- The end of a robot's outer arm link: holds the wrist's gear floor and surrounds the motor's mounting.
- Heights are from the underside, about the wrist's axis.
- Floor disc: 154.8 mm across, 34 mm thick, welded in flush with the underside.
- Above the disc sits a round motor adapter, 140 mm across and 12 mm high, which must lift out upwards. The motor's plugs leave 174 mm up.
- Arm link: hollow section 140 wide x 80 high, welded to one side, from 31 to 111 mm up.
- Loads through the disc: 1.7 kN down; in a crash stop 3.9 kN sideways with 1.6 kN m of tilt.
- Dusty hall, two shifts.
- Sixty needed a year.

The part is a short length of pipe, sawn and bored; S235 welds easily to both disc and link. Pipe of 168 x 8 mm has a 152 mm bore, which leaves 6 mm all round the adapter, so the motor lifts out without touching the welds.

The height of 110 mm gives the link's section a wall to weld to over almost its full 80 mm. The plugs leave 64 mm above the rim, so no cable hole weakens the wall.

At the bottom the bore opens to 155 mm over 34 mm. This seat rounds the pipe for the disc, with 0.2 mm to spare, and its shoulder stops the disc flush with the underside. It costs 1.5 mm of wall and leaves 6.5 mm, backed by the solid disc. The gear's accurate seats belong in the disc and are cut after welding, so the pipe needs no fine tolerance.

The part in CadQuery (millimetres):

```python
"""Wrist cup."""

import cadquery as cq

WELD_SHOULDER = 1.5
WRIST_D, WRIST_WALL, WRIST_H = 168, 8, 110
WRIST_FLOOR_T = 34
WRIST_SEAT = WRIST_D - 2 * (WRIST_WALL - WELD_SHOULDER)

cup = (
    cq.Workplane("XY")
    .circle(WRIST_D / 2)
    .circle(WRIST_D / 2 - WRIST_WALL)
    .extrude(WRIST_H)
    .faces("<Z")
    .workplane()
    .hole(WRIST_SEAT, WRIST_FLOOR_T)
)

result = cup
```
